Air with lead oxide fumes, 150 m³/h at a slight suction, leaves a furnace's deck by a slot in a sheet-steel floor, and this part leads it down to an outlet pipe. Counted from the furnace axis and down from the floor's underside, the slot is 271 mm wide and reaches from 288.5 to 315 mm, a flat plate at 315 mm closes the duct's outer side, the furnace's casing ends at 285 mm, and the pipe, 79 mm outside and 75 inside, comes in through the plate to 311 mm, centred 109.5 mm down and 50 mm off the middle. An M12 flow switch enters from the side nearer the pipe, 18 mm down and 12.5 mm from the plate, and turns the heat off below 4 m/s; 20 ducts are made a year.

The flow switch needs a brisk stream, so the duct is wide and shallow. Inside it measures 271 x 26.5 mm, which gives 0.0417 / 0.00718 = 5.8 m/s, clear of the 4 m/s trip. With 38.5 mm of depth the speed would fall to the trip point.

The part is a pan folded from 1.5 mm steel: a back with two sides and a bottom, 274 mm wide, 162 mm high and 28 mm deep. It is open at the top, where it is welded under the slot, and toward the closing plate. One blank with three bends makes it, and the two lower corners are welded shut.

The back clears the casing by 2 mm. Between it and the pipe's end remain 22.5 mm, so the air enters through π x 75 x 22.5 = 5300 mm², more than the pipe's own 4400. The bottom lies 11.5 mm below the pipe. A 12.5 mm hole in one side takes the switch.

CAD program (OpenSCAD, mm):

```openscad
// Fume duct. A pan that is open toward +y, where it is welded under the floor's slot, and toward -z, where the plate closes it; its corners are welded shut.
// y = 0 is the floor's underside, and z = 0 the back's outer face, 287 mm from the furnace axis.

$fn = 96;

GUARD_T = 1.5;
TROUGH_W = 271;
FUME_DUCT_DEEP = 28;
FUME_DUCT_H = 162;
SUCTION_DROP = 18;
SENSOR_HOLE = 12.5;
CORNER_GAP = 0.2;
eps = 0.01;

SUCTION_AT = [TROUGH_W / 2, -SUCTION_DROP, -FUME_DUCT_DEEP / 2 - GUARD_T];  // on the inner face of the side at +x, nearer the pipe

// The section of a flange with inside radius r; its outer faces meet at the origin.
module bent(depth, t, r) {
    bend = r + t;
    translate([-bend - 1, -t]) square([1, t]);
    translate([-bend, -bend]) intersection() {
        difference() {
            circle(bend);
            circle(r);
        }
        square(bend);
    }
    translate([-t, -depth]) square([t, depth - bend]);
}

// A flange on the +x side, with its outer face at x = edge.
module flange(edge, span, depth, t, r) {
    bend = r + t;
    length = span - 2 * (t + CORNER_GAP);
    translate([edge, 0, 0]) {
        rotate([90, 0, 0])
            linear_extrude(span - 2 * bend, center = true)
                bent(depth, t, r);
        translate([-t, -length / 2, -depth])
            cube([t, length, depth - bend]);
    }
}

// A sheet under z = 0 with flanges folded down, which meet at the corners.
module folded(w, h, depth, sides, t, r) {
    bend = r + t;
    translate([bend - w / 2, bend - h / 2, -t])
        cube([w - 2 * bend, h - 2 * bend, t]);
    for (side = sides)
        rotate([0, 0, side])
            if (side % 180 == 0)
                flange(w / 2, h, depth, t, r);
            else
                flange(h / 2, w, depth, t, r);
}

difference() {
    folded(TROUGH_W + 2 * GUARD_T, 2 * FUME_DUCT_H, FUME_DUCT_DEEP, [0, 180, 270], t = GUARD_T, r = GUARD_T);
    translate([-TROUGH_W, 0, -FUME_DUCT_DEEP - eps])
        cube([2 * TROUGH_W, FUME_DUCT_H + eps, FUME_DUCT_DEEP + 2 * eps]);
    translate(SUCTION_AT)
        rotate([0, 90, 0])
            translate([0, 0, -eps])
                cylinder(d = SENSOR_HOLE, h = GUARD_T + 2 * eps);
}
```
